Two half-round covers enclose a purifier's filter: a fixed one at the front and a door at the rear that opens without tools. One design should serve both, 2,000 a year. Our tools open straight.

The datum is the machine's axis at floor level, cover facing -y.
- It stands on a rim at z = 359.5 that ends at radius 228. The rim is 3 mm thick; below it the plinth steps back to radius 203.
- A band above starts at z = 889, radius 209.5, with a lap inside down to z = 886.
- A steel deck, radius 216, has its underside at z = 659, with M4 threads at (±179, -103) for pinning the front cover.
- A steel tab rises from the deck at y = -206.5, 96 mm wide, up to z = 687. It has 6 mm holes at x = ±12, z = 677.
- Interlock switches behind the tabs sit at the machine's x = +12, front and rear. Each must be pushed 6 mm past the tab's face.

The filter, 320 mm across, stands from z = 372 to 652. Each cover admits 150 m³/h.

One ABS moulding, turned round, becomes the other cover, provided it works from either side. That is why it has two pegs: at the front one reaches the switch, at the rear the other.

It is drawn toward the front. Within 45° of the middle, 480 diamond holes go straight through the 3.7 mm wall. Their 8,450 mm² pass 150 m³/h at 4.9 m/s. Further round, a hole in that direction would cut ever longer through the wall, and at 81° its middle would miss the inside altogether, so the pattern continues as shallow dimples that still leave the tool.

The cover stands on an inner ledge. Two 12 mm magnets hold it to the steel tab, so the door pulls off by hand. Two shelves reach under the deck with 1.5 mm of play, so the ledge alone sets its height. Their 9 mm holes lie across the draw, so they are drilled after moulding. They take screwed 8 mm spacers, which pin the front cover only. The foot hangs over the rim and hides it.

CAD program (CadQuery, mm):

```python
"""Shell."""

import math
import cadquery as cq

WALL = 3
SEAM = 0.3
LIP_H = 3
GLUE = 0.05
SHEET_T = 2
SEAT_RIM_Z = 359.5
SHELL_Z0, SHELL_R0, SHELL_Z1, SHELL_R1 = 353, 233.8, 887.5, 209.5
INTAKE_Z, INTAKE_ROWS, INTAKE_RISE, INTAKE_STEP = 369, 31, 9.5, 6
INTAKE_W, INTAKE_H, INTAKE_AZ, DIMPLE_AZ = 4.4, 8, 45, 81
SHELL_WALL, SHELL_BARREL, DIMPLE_DEPTH = 3.7, 0.5, 0.8
CATCH_Z = 677
CATCH_Y = 206.5
MAGNET_X = 28
PEG_X = 12
PEG_D = 4.4
PEG_L = 6
MAGNET_D, MAGNET_H = 12, 6
LEDGE_R, LEDGE_T, LEDGE_AZ, SHELF_X, SHELF_Y, SHELF_EDGE, SHELF_PLAY = 222, 2.5, 60, 179, -103, 9, 1.5  # a shell stands on its ledge alone
SHELF_HOLE_D = 9
FILTER_H = 280
SEAL_T = 10
SEAL_SQUEEZE = 3
SEAT_Z = 372
FAN_DECK_Z = SEAT_Z + FILTER_H + SEAL_T - SEAL_SQUEEZE
FAN_DECK_TOP = FAN_DECK_Z + SHEET_T


def polar(r, az):
    return r * math.sin(math.radians(az)), -r * math.cos(math.radians(az))


def pair(x, y):
    return [(x, y), (-x, y)]


def between(z, r0, z0, r1, z1):
    return r0 + (r1 - r0) * (z - z0) / (z1 - z0)


def shell_r(z):
    share = between(z, 0, SHELL_Z0, 1, SHELL_Z1)
    return SHELL_R0 + (SHELL_R1 - SHELL_R0) * share + 4 * SHELL_BARREL * share * (1 - share)


SHELL_SCREWS = pair(SHELF_X, SHELF_Y)


def outline(points):
    """A sketch through the points; a third value rounds that corner."""
    corners = [p[:2] for p in points]
    sketch = cq.Sketch().polygon(corners + corners[:1])
    for x, y, *radius in points:
        if radius:
            sketch = sketch.reset().vertices(cq.selectors.NearestToPointSelector((x, y, 0))).fillet(radius[0])
    return sketch.reset()


def turned(profile, az0, az1):
    """The profile revolved about z, from one azimuth to another."""
    return (
        cq.Workplane("XZ")
        .placeSketch(outline(profile))
        .revolve(az1 - az0, (0, 0, 0), (0, 1, 0))
        .rotate((0, 0, 0), (0, 0, 1), az0 - 90)
    )


def pillar(d, root, tip, draft=0.6):
    """A round boss from one point to another, d across at its tip."""
    way = cq.Vector(*tip) - cq.Vector(*root)
    if not draft:
        return cq.Solid.makeCylinder(d / 2, way.Length, cq.Vector(*root), way)
    return cq.Solid.makeCone(d / 2 + way.Length * math.tan(math.radians(draft)), d / 2, way.Length, cq.Vector(*root), way)


def bores(d, spots, z0, z1):
    return [pillar(d, (x, y, z0), (x, y, z1), 0) for x, y in spots]


FAR = 300


def intake(az0, az1):
    """Azimuth and height of the staggered lattice, between two angles from the front."""
    spots = [((col + row % 2 / 2) * INTAKE_STEP, INTAKE_Z + row * INTAKE_RISE) for row in range(INTAKE_ROWS) for col in range(-15, 15)]
    return [(az, z) for az, z in spots if az0 < abs(az) <= az1]


DIAMOND = [(-INTAKE_W / 2, 0), (0, -INTAKE_H / 2), (INTAKE_W / 2, 0), (0, INTAKE_H / 2)]


def dimple(az):
    """A pyramid that grows flatter toward the side, so that it draws toward the front"""
    depth = min(DIMPLE_DEPTH, INTAKE_W / 2 * math.tan(math.radians(88 - az)))
    base = [cq.Vector(1.4 * x, -0.4 * depth, 1.4 * z) for x, z in DIAMOND]
    apex = cq.Vector(0, depth, 0)
    sides = [[base[i], apex, base[(i + 1) % 4]] for i in range(4)]
    faces = [cq.Face.makeFromWires(cq.Wire.makePolygon(points, close=True)) for points in [base, *sides]]
    return cq.Solid.makeSolid(cq.Shell.makeShell(faces))


def dimples():
    """Toward the sides the lattice runs on as blind marks."""
    lean = math.degrees(math.atan2(SHELL_R0 - SHELL_R1, SHELL_Z1 - SHELL_Z0))
    return [
        dimple(abs(az)).moved(
            cq.Location((0, 0, 0), (0, 0, 1), az) * cq.Location((0, -shell_r(z), z), (1, 0, 0), -lean)
        )
        for az, z in intake(INTAKE_AZ, DIMPLE_AZ)
    ]


def intake_holes():
    hole = cq.Workplane("XZ", origin=(0, 11, 0)).polyline(DIAMOND).close().extrude(17).val()
    return [hole.moved(cq.Location((*polar(shell_r(z), az), z))) for az, z in intake(-1, INTAKE_AZ)]


def belts(depth):
    """The shell's slight barrel, as cones that meet between the rows of holes"""
    return [(shell_r(z) - depth, z) for z in (INTAKE_Z + (row + 0.5) * INTAKE_RISE for row in (6, 14, 22, 30, 33, 40, 47))]


SHELL_LAP_Z, SHELL_AZ = SHELL_Z1 - LIP_H, 89.92
SHELL_SKIN = [(SHELL_R0 - 8, SHELL_Z0), (SHELL_R0, SHELL_Z0, 7), *belts(0), (SHELL_R1, SHELL_Z1), (SHELL_R1 - 1.4, SHELL_Z1)]
SHELL_ROOM = [(SHELL_R1 - 1.3, SHELL_LAP_Z), (shell_r(SHELL_LAP_Z) - SHELL_WALL, SHELL_LAP_Z), *belts(SHELL_WALL)[::-1], (SHELL_R0 - SHELL_WALL - 0.15, SHELL_Z0 + WALL, 3.3), (SHELL_R0 - 8, SHELL_Z0 + WALL)]


def shell_catches():
    """Two magnet cups and two pegs that meet a tab of the fan deck"""
    root = -shell_r(CATCH_Z) + 2
    cups = [pillar(MAGNET_D + 4, (x, root + 2, z), (x, -CATCH_Y - SEAM, z), 1) for x, z in pair(MAGNET_X, CATCH_Z)]
    pegs = [pillar(PEG_D - 0.4, (x, root, z), (x, -CATCH_Y + PEG_L, z), 1) for x, z in pair(PEG_X, CATCH_Z)]
    return cups + pegs


def magnet_pockets():
    return [pillar(MAGNET_D + 2 * GLUE, (x, -CATCH_Y - MAGNET_H, z), (x, -CATCH_Y, z), 0) for x, z in pair(MAGNET_X, CATCH_Z)]


SHELF_Z = FAN_DECK_Z - SHELF_PLAY


def shell_rests():
    """The ledge that stands on the plinth's rim, and two shelves that pass clear under the fan deck, led in by a chamfer"""
    foot, wall, low = shell_r(SEAT_RIM_Z) - 2, shell_r(SHELF_Z) - 2, SHELF_Z - WALL
    ledge = turned([(LEDGE_R, SEAT_RIM_Z + 0.5), (LEDGE_R + 2, SEAT_RIM_Z), (foot, SEAT_RIM_Z), (foot, SEAT_RIM_Z + LEDGE_T + 0.5), (LEDGE_R, SEAT_RIM_Z + LEDGE_T - 0.5)], -LEDGE_AZ, LEDGE_AZ)
    root, tip = SHELF_Y - 4 * SHELF_EDGE, SHELF_Y + SHELF_EDGE
    section = [(root, low - 0.4), (tip, low + 0.1), (tip, SHELF_Z - 1.4), (tip - 3, SHELF_Z - 0.4), (root, SHELF_Z)]
    wedge = (
        cq.Workplane("YZ", origin=(-FAR, 0, 0))
        .polyline(section)
        .close()
        .extrude(2 * FAR)
        .intersect(cq.Workplane(obj=pillar(2 * wall, (0, 0, low - 1), (0, 0, FAN_DECK_TOP), 0)))
    )
    plan = [(SHELF_X - SHELF_EDGE, tip), (FAR, tip), (FAR, root), (SHELF_X - SHELF_EDGE - 1, root)]
    shelves = [
        cq.Workplane("XY", origin=(0, 0, low - 1))
        .polyline([(s * x, y) for x, y in plan])
        .close()
        .extrude(FAN_DECK_TOP - low + 1)
        .intersect(wedge)
        for s in (1, -1)
    ]
    return [solid for rest in (ledge, *shelves) for solid in rest.solids().vals()]


def make_shell():
    """One moulding is both the front shell and, turned round, the filter door."""
    return (
        turned(SHELL_SKIN + SHELL_ROOM, -SHELL_AZ, SHELL_AZ)
        .union(cq.Workplane().newObject(shell_catches() + shell_rests()), clean=False)
        .cut(cq.Workplane().newObject(bores(SHELF_HOLE_D, SHELL_SCREWS, SHELF_Z - WALL - 1, SHELF_Z)), clean=False)
        .cut(cq.Workplane().newObject(magnet_pockets() + intake_holes() + dimples()), clean=False)
    )


result = make_shell()
```
